One side of a robot's wrist hangs in its fork by this piece. A small bevel pinion's shaft also runs through it, so it has to carry bearings inside and out. The build is 400 a year.

Datum: outer face of the wrist's cheek; positive is outward, along the bend axis.

- Cheek: bore 34 mm, with four M3 threads on a 42 mm circle at 45° to the wrist's axes.
- Fork bearing: 50 × 65 × 7 mm, from 3.5 to 10.5. It carries up to 1.7 kN radially.
- Pinion bearing: 10 × 26 × 8 mm, from −3 to 5. It carries about 0.9 kN at peak.
- Pulley bearing: 10 × 22 × 6 mm, from 9 to 15.
- Spacer between the inner rings of these two: 13 mm across, from 5 to 9. It turns with the pinion's shaft.
- A dished pulley turns round the outer end, with a 32 mm hollow beyond 10.5.

The inner bearings are slid in by hand. The pinion's mesh depends on all these axes agreeing.

Four seats have to share one axis within 18 mm of length. One solid turned piece does that. The journal and the pulley bearing's seat are ground from the outer end in one chucking. The spigot and the pinion bearing's seat face the other way, so the piece is then turned round, trued on the journal to within 0.005 mm, and ground there in a second. The steel is 42CrMo4, because the walls round the screws are thin.

A 33.97 mm spigot, 3 mm long, centres it in the cheek. A 54 mm collar then gives the fork bearing a shoulder at 3.5 mm, and the journal is 50.01 mm, a light press for the inner ring. The nose is 30 mm across and leaves 1 mm all round inside the pulley's hollow.

Inside, the seats are 26.01 and 22.01 mm, so the outer rings slide in. A 20 mm land between them keeps the bearings apart.

Four M3 screws go in from the outer side, with 7 mm of steel under their heads. Their 6 mm counterbores leave only 1 mm of wall beneath the fork bearing. That is the price of a 42 mm circle inside a 50 mm journal.

The part in build123d (millimetres):

```python
"""Trunnion. Z lies on the bend axis and points into the wrist: the cheek's outer face is at Z = -62.5, and outward is toward -Z."""

import math
from typing import NamedTuple
from build123d import *

HERE, FLIP = Location(), Rot(180, 0, 0)
LEAD_IN = 0.5  # chamfer where a shape names none; the trunnion's own is 0.3
PLAY = 0.03
PRESS = 0.01
SLIP = 0.01  # in the seat of an outer ring that is pushed in by hand (H7)
PITCH = {3: 0.5, 4: 0.7, 5: 0.8, 6: 1, 8: 1.25, 10: 1.5, 12: 1.75, 16: 2}
TAP_DRILL = {3: 2.5, 4: 3.3, 5: 4.2, 6: 5, 8: 6.8, 10: 8.5, 12: 10.2}
CLEARANCE = {3: 3.4, 4: 4.5, 5: 5.5, 6: 6.6, 8: 9, 10: 11, 12: 13.5, 16: 18}
COUNTERBORE = {3: 6, 4: 8, 5: 9.5, 6: 11, 8: 15, 10: 18, 12: 20, 16: 28}
DRILL_POINT = 140


class Screws(NamedTuple):
    """A set of like screws. Each place is where a head bears, Z out of the work; grip is what it clamps, sunk its counterbore."""
    size: int
    length: float
    grip: float
    places: list
    sunk: float = 0

    def on(self, frame):
        return self._replace(places=[frame * place for place in self.places])

    @property
    def thread_end(self):
        return self.length + 2 * PITCH[self.size]

    @property
    def drill_end(self):
        return self.length + 4 * PITCH[self.size]


class Round(NamedTuple):
    """A turned shape: (diameter, height) corners of its outside and its bore, both from the low end up."""
    outside: list
    inside: list = []
    edge: float = LEAD_IN


def sin(angle):
    return math.sin(math.radians(angle))


def cos(angle):
    return math.cos(math.radians(angle))


def steps(start, *lands):
    """Corners of a stepped shaft or bore from (diameter, end) lands."""
    corners = []
    for diameter, end in lands:
        corners += [(diameter, start), (diameter, end)]
        start = end
    return corners


def circle_of(pcd, angles, height, way=HERE):
    """Places on a pitch circle: so many evenly, half a step off X, or at the angles given."""
    if isinstance(angles, int):
        angles = [360 * (k + 0.5) / angles for k in range(angles)]
    return [Pos(pcd / 2 * cos(a), pcd / 2 * sin(a), height) * way for a in angles]


def section_of(shape):
    """The closed half section of a Round as (radius, height), its square outer edges broken."""
    bore = shape.inside or [(0, shape.outside[0][1]), (0, shape.outside[-1][1])]
    corners = [Vector(d / 2, z) for d, z in shape.outside + bore[::-1]]
    out = []
    for before, corner, after in zip(corners[-1:] + corners, corners, corners[1:] + corners):
        a, b = corner - before, after - corner
        if shape.edge and corner.X > 0 and a.normalized().cross(b.normalized()).Z > 0.9:
            cut = min(shape.edge, 0.4 * a.length, 0.4 * b.length)
            out += [corner - a.normalized() * cut, corner + b.normalized() * cut]
        else:
            out.append(corner)
    return [(p.X, p.Y) for p in out]


def spun(section, at=HERE):
    """The solid that a (radius, height) section sweeps about Z."""
    return Solid.revolve(Face(Wire.make_polygon([(r, 0, z) for r, z in section])), 360, Axis.Z).moved(at)


def turn(shape, at=HERE, mode=Mode.ADD):
    """Revolves a Round."""
    with BuildSketch(Plane.XZ) as section:
        Polygon(*section_of(shape), align=None)
    revolve(section.sketch.moved(at), Axis.Z.located(at), mode=mode)


def clear(*sets):
    """Clearance holes and counterbores for screws."""
    for s in sets:
        r, head = CLEARANCE[s.size] / 2, COUNTERBORE[s.size] / 2
        mouth = [(r, 0), (head, 0), (head, s.sunk), (0, s.sunk)] if s.sunk else [(r, 0), (0, 0)]
        add([spun([(0, -s.grip), (r, -s.grip), *mouth], place) for place in s.places], mode=Mode.SUBTRACT)


def tap(*sets):
    """Tapped holes for screws, with the tapping drill's run-out."""
    for s in sets:
        r, core = s.size / 2, TAP_DRILL[s.size] / 2
        point = core * cos(DRILL_POINT / 2) / sin(DRILL_POINT / 2)
        section = [(0, -s.drill_end - point), (core, -s.drill_end), (core, -s.thread_end), (r, -s.thread_end), (r, -s.grip), (0, -s.grip)]
        add([spun(section, place) for place in s.places], mode=Mode.SUBTRACT)


FORK_HALF = 73
RIGHT_LEG = -64
TIP_BEARING = (50, 65, 7)
RIGHT_CHEEK = RIGHT_LEG + 1.5
BEVEL_ROOM = 34
TRUNNION_SCREWS = Screws(3, 14, 7, circle_of(42, 4, RIGHT_CHEEK - 7, FLIP), 4)
BEVEL_BEARING, PULLEY_BEARING, TRUNNION_END, TRUNNION_NOSE = (10, 26, 8), (10, 22, 6), RIGHT_CHEEK + 3, 30
BEVEL_BEARING_AT = TRUNNION_END - BEVEL_BEARING[2]
BEVEL_SPACER = Round(steps(BEVEL_BEARING_AT - 4, (13, BEVEL_BEARING_AT)), steps(BEVEL_BEARING_AT - 4, (10.1, BEVEL_BEARING_AT)), 0.2)
PULLEY_BEARING_AT = BEVEL_SPACER.outside[0][1] - PULLEY_BEARING[2]
TRUNNION = Round(steps(PULLEY_BEARING_AT, (TRUNNION_NOSE, -FORK_HALF), (TIP_BEARING[0] + PRESS, TIP_BEARING[2] - FORK_HALF), (54, RIGHT_CHEEK), (BEVEL_ROOM - PLAY, TRUNNION_END)),
                 steps(PULLEY_BEARING_AT, (PULLEY_BEARING[1] + SLIP, BEVEL_SPACER.outside[0][1]), (20, BEVEL_BEARING_AT), (BEVEL_BEARING[1] + SLIP, TRUNNION_END)), 0.3)
shape = TRUNNION
clearing = [TRUNNION_SCREWS]
tapped = ()

with BuildPart() as piece:
    turn(shape)
    clear(*clearing)
    tap(*tapped)

result = piece.part
```
